A welding tractor is guided by a strip rail, 40 mm wide, through two of these plates, one at each end (600 a year). Each carries one grooved roller above the strip and one below, on M5 screws 24.55 mm above and 24.9 mm below its middle. The rollers sit 12 mm to the outer side, so to the right on one plate and to the left on the other. Their stacks end 7.5 mm in front of the strip's face, and a 10 mm washer spreads each screw's clamp. The plate swivels together with a sleeve that ends 37 mm below the strip's middle, on an upright axis 12.5 mm in front of its face; an M5 screw comes up through it. If the tractor slips, one plate may take its whole 121 N, outdoors and among spatter.

Left and right differ only in the rollers' side, so I drill all four roller holes and use two. One milled part then serves both ends.

The plate is 7 mm thick with a raised cross of 3 mm. The cross is there for the swivel screw: its M5 thread runs up from the lower edge, 12.5 mm in front of the strip, which is the middle of the 10 mm section. That leaves 2.5 mm of metal on each side; in 7 mm it would be 1 mm at best. The thread is 14 mm deep.

Shallow recesses of 10.5 mm behind the roller holes take the washers, so these lie flush with the back. The ends are rounded about the holes and the waist is 45 mm wide. Two M3 holes are tapped in the side edges. Aluminium 6061 is ample for 121 N, and it doesn't rust outdoors.

The part in CadQuery (millimetres):

```python
"""Hanger plate."""

import cadquery as cq

PIVOT_Z = 12.5
HANGER_BACK, HANGER_T, HANGER_RIB, HANGER_HALF = 7.5, 7, 3, 37
LOBE_R, WAIST, RIB_W, BAND_W = 13.5, 45, 9, 17.5
ROLLER_X = 12
ROLLER_Y = 24.55
ROLLER_ROWS = (ROLLER_Y, -ROLLER_Y - 0.35)  # the upper roller carries; the lower one leaves room for the cut edges of the strip
PITCH = {3: 0.5, 4: 0.7, 5: 0.8, 6: 1, 8: 1.25}
SIDES = (1, -1)


def tapped(size, depth):
    """A blind tapped hole, drilled three pitches deeper than its thread."""
    core, floor = (size - PITCH[size]) / 2, depth + 3 * PITCH[size]
    return (
        cq.Workplane("XZ")
        .polyline([(0, 0), (size / 2, 0), (size / 2, -depth), (core, -depth), (core, -floor), (0, -floor - 0.6 * core)])
        .close()
        .revolve(360, (0, 0), (0, 1))
    )


front, lobe_y = HANGER_BACK + HANGER_T, HANGER_HALF - LOBE_R

lobes = (
    cq.Workplane("XY", origin=(0, 0, HANGER_BACK))
    .pushPoints([(0, lobe_y), (0, -lobe_y)])
    .slot2D(2 * ROLLER_X + 2 * LOBE_R, 2 * LOBE_R)
    .extrude(HANGER_T)
)
outline = (
    cq.Workplane("XY", origin=(0, 0, HANGER_BACK))
    .rect(WAIST, 2 * lobe_y)
    .extrude(HANGER_T)
    .union(lobes)
    .edges("|Z")
    .filter(lambda e: abs(e.Center().y) < lobe_y - 1)
    .fillet(3.5)
)

band = cq.Workplane("XY", origin=(0, 0, front)).rect(WAIST, BAND_W).extrude(HANGER_RIB)
cross = (
    cq.Workplane("XY", origin=(0, 0, front))
    .rect(RIB_W, 2 * HANGER_HALF)
    .extrude(HANGER_RIB)
    .union(band)
    .edges("|Z")
    .filter(lambda e: abs(e.Center().x) < RIB_W and abs(e.Center().y) < BAND_W)
    .fillet(3.5)
)
plate = outline.union(cross)

# a washer spreads the roller's clamp
back = cq.Workplane(cq.Plane((0, 0, HANGER_BACK), (-1, 0, 0), (0, 0, -1)))
plate = (
    back.add(plate.val())
    .pushPoints([(x, y) for x in (-ROLLER_X, ROLLER_X) for y in ROLLER_ROWS])
    .cboreHole(5.1, 10.5, 1)
)

plate = plate.cut(tapped(5, 14).rotate((0, 0, 0), (1, 0, 0), 90).translate((0, -HANGER_HALF, PIVOT_Z)))
for s in SIDES:
    plate = plate.cut(tapped(3, 5).rotate((0, 0, 0), (0, 1, 0), s * 90).translate((s * WAIST / 2, 0, PIVOT_Z)))

result = plate
```
